Chips in a closed server drive shed their heat to the metal case across a gap. One pad design has to fill that gap in three places in each drive, so 600,000 are needed a year. Datum: centre of the pad, x along the drive, mm.
- Places one and two: two chips, each 18 × 12, centred at y ±7.1.
- Place three: a 16 × 16 chip at y 4.46, giving off 5 W, and a 13 × 7.5 chip at y −9.7.
- Case face: flat, at least 20.4 × 27.2; the pad must stay on it during assembly.
- Gap from chip to case: 1.05 nominal. Chip, case face and bowing can add 0.26, and sheet thickness varies by 0.15.
- The chips stand on solder balls, so the pressure must stay low.
- At most 6 K across the pad at the 5 W chip.

A soft sheet follows the scatter in the gap where a hard spacer would not. I choose ceramic-filled silicone at 5 W/mK with one adhesive face, which holds it to the case. Over the 5 W chip the drop is at most 5 × 0.00131 / (5 × 0.000256) = 5.1 K.

Thickness follows from the scatter, 0.26 + 0.15 = 0.41 mm. A 1.5 mm sheet is squeezed by 0.45 mm, so it still touches at the worst, though with only 0.04 mm left. A 1 mm sheet would not fill the nominal gap; a 2 mm one would be squeezed by almost half and press harder on the solder.

The chip pairs span 18 × 26.2 mm and 16 × 25.9 mm, the second off centre. At 19.5 × 27 mm one outline covers both, with just 0.05 mm over at the small chip's outer edge. Pads are cut from sheet with a steel-rule die, with 1 mm corner radii.

The part in OpenSCAD (millimetres):

```openscad
// Thermal pad.

$fn = 96;

PAD_T = 1.5;
PAD_R = 1;
PAD_SIZE = [19.5, 27];

module gap_filler(length, width) {
    linear_extrude(PAD_T)
        offset(r = PAD_R)
            square([length - 2 * PAD_R, width - 2 * PAD_R], center = true);
}

gap_filler(PAD_SIZE[0], PAD_SIZE[1]);
```
